You're designing the tube of a pulling hydraulic cylinder, bore 80 mm. Distances run from its rear end. The piston's seal works between 29 and 325 mm, and can reach 352 mm in a crash. Oil stands ahead of the piston at up to 250 bar, air behind it.

The rear cap has a spigot 80.9 mm across and 4 mm high; outside a radius of 42 mm its edge is bevelled by 30 degrees. In front the tube enters a steel head, in a pocket 96 mm across and 20.5 mm deep, and the head's bore goes on at 84 mm. The piston is fitted through the head. The pull reaches 94 kN at the rear joint and, because oil fills the head's pocket, 150 kN at the front one, in cycles all day. 300 a year.

S355 cylinder tube, 101.6 mm outside, leaves a wall of 10.8 mm. At 250 bar the hoop stress at the bore is 25 x (50.8² + 40²) / (50.8² - 40²) = 107 MPa. It can be welded to both neighbours.

The rear end is bevelled to make a 60 degree V with the cap. A counterbore of 81 x 14 mm takes the cap's spigot, and the rest of its depth is run-out for the hone, since the bore is finished after welding.

The front has a turned spigot, 96 mm across and 20 long, which centres the head; the weld runs round its shoulder. The bore stays at 80 mm up to 354 mm, just past the seal's crash position. Over the last 8 mm it opens to 84, so that the piston's seal is led in without being cut. That makes 362 mm in all.

The part in CadQuery (millimetres):

```python
"""Barrel."""

import math
import cadquery as cq

PLAY = 0.04  # of slip fits, off the shaft
BARREL = 101.6
BORE = 80
BARREL_LENGTH = 362
BARREL_SPIGOT = (96, 20)
CAP_SEAT = (81, 14)
WELD_ROOT, WELD_ANGLE = 1.5, 60  # of the V between cap and barrel, which is welded right through onto the spigot
HEAD_BORE, BARREL_LEAD = 84, 8  # the piston's seal passes the head's bore untouched, and a cone of this length leads it into the barrel

WELD_LAND = CAP_SEAT[0] / 2 + WELD_ROOT  # the radius at which the V begins
WELD_BEVEL = round((BARREL / 2 - WELD_LAND) * math.tan(math.radians(WELD_ANGLE / 2)), 1)


def barrel_profile(bore=BORE):
    spigot, end = (BARREL_SPIGOT[0] - PLAY) / 2, BARREL_LENGTH
    shoulder, lead = end - BARREL_SPIGOT[1], BARREL_LEAD * (HEAD_BORE - bore) / (HEAD_BORE - BORE)
    seat, depth = CAP_SEAT
    return [(seat / 2, 0), (WELD_LAND, 0), (BARREL / 2, WELD_BEVEL), (BARREL / 2, shoulder), (spigot, shoulder), (spigot, end - 1), (spigot - 1, end), (HEAD_BORE / 2, end), (bore / 2, end - lead),
            (bore / 2, depth + seat - bore), (seat / 2, depth)]


def make_barrel():
    """Its bore and the head's are honed in line once cap and head are welded on; the head has a fillet weld with a leg of 10."""
    return cq.Workplane("XZ").polyline(barrel_profile()).close().revolve(360, (0, 0), (0, 1))


result = make_barrel()
```
